This bracket joins a drone's lift motor to the end of a round arm. Take the datum where the rotor's vertical axis crosses the arm's axis. The arm is a tube 31.75 mm across that starts 24 mm from the datum, and it must be removable. The motor's base is 38 mm across, sits 32 mm above the datum and has four M3 threads on a 25 mm circle. Its three leads come down 14.5 mm from the rotor's axis, towards the arm, and enter the tube. A cover hangs below from one central M3 screw. The motor lifts with up to 85 N and twists with 2.2 N m. The bracket works in rain and dust, and 240 are needed a year.

The motor needs a stiff, flat seat parallel to the arm, and the arm a clamp that can be undone. I mill both from one block of 6061-T6, which leaves no joint between them to loosen.

The seat is a 4 mm plate. Where it meets the upright, 85 N x 22 mm acts on a section 38 mm wide: 1,870 / (38 x 4²/6) = 18 MPa. The section through the lead slot sees about 19 MPa. The upright is 8 mm thick.

The collar is bored to 31.8 mm for 22 mm, with a 3.1 mm wall. A shoulder with a 27 mm opening stops the tube and lets the wires through. A 1.6 mm slit and two M3 screws close the collar; the screws thread into the far lug, so there are no nuts to hold.

A 12 x 5.5 mm slot passes the leads. The plate's central M3 thread takes the cover's screw.

The part in CadQuery (millimetres):

```python
"""Front motor mount. A split collar on the arm, and a seat for the motor's base: 4 x M3 on a 25 mm circle."""

import math
import cadquery as cq

ARM_START = 24
FRONT_RISE = 32
MOUNT_R, MOUNT_SEAT, MOUNT_FACE, MOUNT_STEP, MOUNT_END = 19, 4, ARM_START - 2, 30, 46
MOUNT_BORE, MOUNT_THROAT = 31.8, 27
LUG_WIDTH, LUG_Z, SLIT, CLAMP_X, CLAMP_Z, CLAMP_SEAT = 14, -25.5, 1.6, (34, 41.5), -21, 5.5
LEAD_X, LEAD_SLOT = 14.5, (12, 5.5)
LIFT_PCD = 25

CLAMP_SCREWS = [(CLAMP_Z, x) for x in CLAMP_X]


def collar_outline(plane):
    """A ring that runs out along its tangents into the clamp's lug."""
    angle = math.atan2(LUG_Z, LUG_WIDTH / 2) + math.acos(MOUNT_R / math.hypot(LUG_Z, LUG_WIDTH / 2))
    y, z = MOUNT_R * math.cos(angle), MOUNT_R * math.sin(angle)
    return (
        plane.moveTo(-LUG_WIDTH / 2, LUG_Z)
        .lineTo(LUG_WIDTH / 2, LUG_Z)
        .lineTo(y, z)
        .threePointArc((0, MOUNT_R), (-y, z))
        .close()
    )


collar = collar_outline(cq.Workplane("YZ", origin=(MOUNT_FACE, 0, 0))).extrude(MOUNT_END - MOUNT_FACE)

upright = (
    cq.Workplane("YZ", origin=(MOUNT_FACE, 0, FRONT_RISE / 2))
    .rect(2 * MOUNT_R, FRONT_RISE)
    .extrude(MOUNT_STEP - MOUNT_FACE)
)

seat = (
    cq.Workplane("XY", origin=(0, 0, FRONT_RISE))
    .moveTo(0, -MOUNT_R)
    .lineTo(MOUNT_FACE, -MOUNT_R)
    .lineTo(MOUNT_FACE, MOUNT_R)
    .lineTo(0, MOUNT_R)
    .threePointArc((-MOUNT_R, 0), (0, -MOUNT_R))
    .close()
    .pushPoints([(0, 0)])
    .circle(1.5)
    .polarArray(LIFT_PCD / 2, 45, 360, 4)
    .circle(1.7)
    .pushPoints([(LEAD_X, 0)])
    .slot2D(*LEAD_SLOT, 90)
    .extrude(-MOUNT_SEAT)
)

slit = cq.Workplane("XY", origin=(MOUNT_STEP, 0, -30)).box(40, SLIT, 30, centered=(True, True, False))

mount = (
    collar.union(upright)
    .union(seat)
    .copyWorkplane(cq.Workplane("YZ", origin=(MOUNT_END, 0, 0)))
    .pushPoints([(0, 0)])
    .cboreHole(MOUNT_THROAT, MOUNT_BORE, MOUNT_END - ARM_START, MOUNT_END - MOUNT_FACE)
    .cut(slit)
    .copyWorkplane(cq.Workplane("ZX", origin=(0, CLAMP_SEAT, 0)))
    .pushPoints(CLAMP_SCREWS)
    .cboreHole(3, 3.4, CLAMP_SEAT, 2 * MOUNT_R)
    .pushPoints(CLAMP_SCREWS)
    .circle(3)
    .cutBlind(MOUNT_R)
)

result = mount
```
